This part closes the foot of a prosthetic hand's forearm cone and holds the battery and a circuit board inside. Heights count from its underside, x and y from the cone's axis.
- The cone's opening has 46.5 mm inner radius at the foot, 44 mm at 14 mm height and 36 mm at 37 mm.
- The cone has two inner bosses with flat faces at y = 26.7 and y = -26.7. Each has a 3.2 mm hole along y, 36.5 mm up, at x = -17.5 and x = 17.5 respectively.
- Battery pack: 68 x 37 x 19 mm, 98 g, long side along x, lying flat, with its long edges rounded to 8 mm radius. It is glued to the floor and must not slide.
- Circuit board: underside 24.5 mm up, with 2.4 mm holes at (10.6, 22.7) and (-10.6, -22.7).
- Everything goes in from below as one unit and comes out for service. The main switch snaps into the cone's wall after it and must come out before it: 13 mm up, the switch's tabs reach in to y = 24 at x = -3.5 and 3.5, in the circuit board's way.
- Indoor use, carried about daily; 100 a year.

One piece has to be floor, battery holder and board stand, with thin legs rising from a plate. That suits sintered PA12, which needs neither mould nor supports.

The floor is a 3 mm disc of 91.6 mm diameter, 0.7 mm clear of the cone's foot all round. A rim 5 mm high, with walls of 2 to 2.2 mm, surrounds the pack with 0.4 mm of play at each end and, because the pack's long edges are round, 1 mm on each long side. The rim only places the pack: the glue stops it sliding, and keeps it off the board when the hand hangs down.

The cone can only be reached at its two bosses, so two legs rise to them. Each is 5.7 mm thick and tapers from 14 mm at the floor to a round head of 4 mm radius. Its outer face lies flat on the boss, and a 2.3 mm hole takes a 2.9 mm tapping screw from outside.

Two round posts of 5.6 mm diameter carry the board 2.5 mm above the pack. They have 1.7 mm holes for 2.2 mm tapping screws.

CAD program (CadQuery, mm):

```python
"""Battery tray."""

import math
import cadquery as cq

WRIST_HEIGHT = 80
COLLAR_FOOT = -32
CONE = [(49, 0), (47, 14), (43, 29), (39.5, 38), (35.5, 44.3), (30.5, WRIST_HEIGHT + COLLAR_FOOT)]
CONE_WALL = 2.5
CONE_SCREW = (17.5, 36.5)
TRAY_POST_Y = (21, 26.7)
TRAY_T = 3
BATTERY = (68, 37, 19)
POWER_Z = 24.5
POWER_TURN = -25
POWER_SCREWS = [(0, -25), (0, 25)]
DRILL_POINT = 140


def box(length, width, r):
    return (
        cq.Workplane("XY", origin=(0, 0, TRAY_T))
        .rect(length, width)
        .extrude(5)
        .edges("|Z")
        .fillet(r)
    )


(length, width, height), (x, z) = BATTERY, CONE_SCREW

tray = cq.Workplane("XY").circle(CONE[0][0] - CONE_WALL - 0.7).extrude(TRAY_T)
tray = tray.union(box(length + 4.8, width + 5.2, 3).cut(box(length + 0.8, width + 0.8, 1)))

# Tapered post with a round head, its sides tangent to the head
angle = math.atan2(7, z) - math.asin(4 / math.hypot(7, z))
dx, dz = 4 * math.cos(angle), 4 * math.sin(angle)
post = (
    cq.Workplane("XZ", origin=(-x, TRAY_POST_Y[1], 0))
    .moveTo(-7, 0)
    .lineTo(7, 0)
    .lineTo(dx, z + dz)
    .threePointArc((0, z + 4), (-dx, z + dz))
    .close()
    .moveTo(0, z)
    .circle(2.3 / 2)
    .extrude(TRAY_POST_Y[1] - TRAY_POST_Y[0])
)
for turn in (0, 180):
    tray = tray.union(post.rotate((0, 0, 0), (0, 0, 1), turn))

# Pillar with a blind drilled hole, 7 deep to the shoulder of the drill point
r = 1.7 / 2
point = r * math.tan(math.radians(90 - DRILL_POINT / 2))
pillar = (
    cq.Workplane("XZ")
    .polyline([
        (0, TRAY_T),
        (2.8, TRAY_T),
        (2.8, POWER_Z),
        (r, POWER_Z),
        (r, POWER_Z - 7),
        (0, POWER_Z - 7 - point),
    ])
    .close()
    .revolve(360, (0, 0, 0), (0, 1, 0))
)
for p in POWER_SCREWS:
    tray = tray.union(pillar.translate((*p, 0)).rotate((0, 0, 0), (0, 0, 1), POWER_TURN))

result = tray
```
